The front bumper of a warehouse robot slides 30 mm straight back on rails, and this part hangs from its 6 mm steel bracket to hold a return spring and end the stroke. Taking the bracket's underside as datum, an M10 shoulder screw (12 mm shoulder, 16 mm of thread) comes from behind on an axis 20 mm down, inside a spring of 18 mm outer diameter that pushes with 35 to 70 N. At full stroke a fixed block with a 20 mm spring pocket on the same axis meets the part, with up to 1.3 kN. There is room for 36 mm below the datum and 20 mm ahead of the spring's seat. Needed: 400 a year, for dry indoor use.

The stop load bends the part where it joins the bracket: 1,300 N x 20 mm = 26 N m. A section 25 wide and 12 mm thick has a modulus of 600 mm³, so stress is 43 N/mm², easy for S235, which also welds well to the bracket.

Those sizes suit flat bar, so the piece is sawn off and needs one tapped hole. The 12 mm give eight turns of M10, and the screw's last 4 mm stand out in front, inside the free room.

The 25 mm width overlaps the 20 mm pocket on both sides, so the boss lands on solid metal. It is 32 mm high, which leaves 7 mm of steel under the thread and 4 mm of clearance below. The screw's 12 mm shoulder seats against the face around the 10 mm thread.

CAD program (build123d, mm):

```python
"""Bumper boss.

The origin lies on the screw's axis, in the face that takes the spring; z points forward and y up, so the bracket's underside is at y = 20.
"""

from build123d import *

Z_BASE = 30
BASE_T = 12
Z_FLOOR = Z_BASE + BASE_T
RUNNER = (70, 84, 36)
SHIM_T = 5                              # under the rails and the fixed block alike, so it doesn't change this part
Z_TRACK = Z_FLOOR + SHIM_T
Z_BRACKET = Z_TRACK + RUNNER[2]
Z_PIN = Z_TRACK + 16
BOSS = (25, 12, 32)
UP = (0, 0, 1)
STANDING = (Align.CENTER, Align.CENTER, Align.MIN)
CUT = Mode.SUBTRACT


def block(x0, x1, y0, y1, z0, z1, mode=Mode.ADD):
    with Locations((x0, y0, z0)):
        Box(x1 - x0, y1 - y0, z1 - z0, align=Align.MIN, mode=mode)


def pegs(points, along, d, length, mode=Mode.ADD):
    with Locations(*[Plane(origin=p, z_dir=along) for p in points]):
        Cylinder(d / 2, length, align=STANDING, mode=mode)


def holes(points, along, d, depth):
    pegs(points, along, d, depth, CUT)


w, t, h = BOSS
with BuildPart() as boss:
    block(-w / 2, w / 2, Z_BRACKET - Z_PIN - h, Z_BRACKET - Z_PIN, 0, t)
    holes([(0, 0)], UP, 10, t)

result = boss.part
```
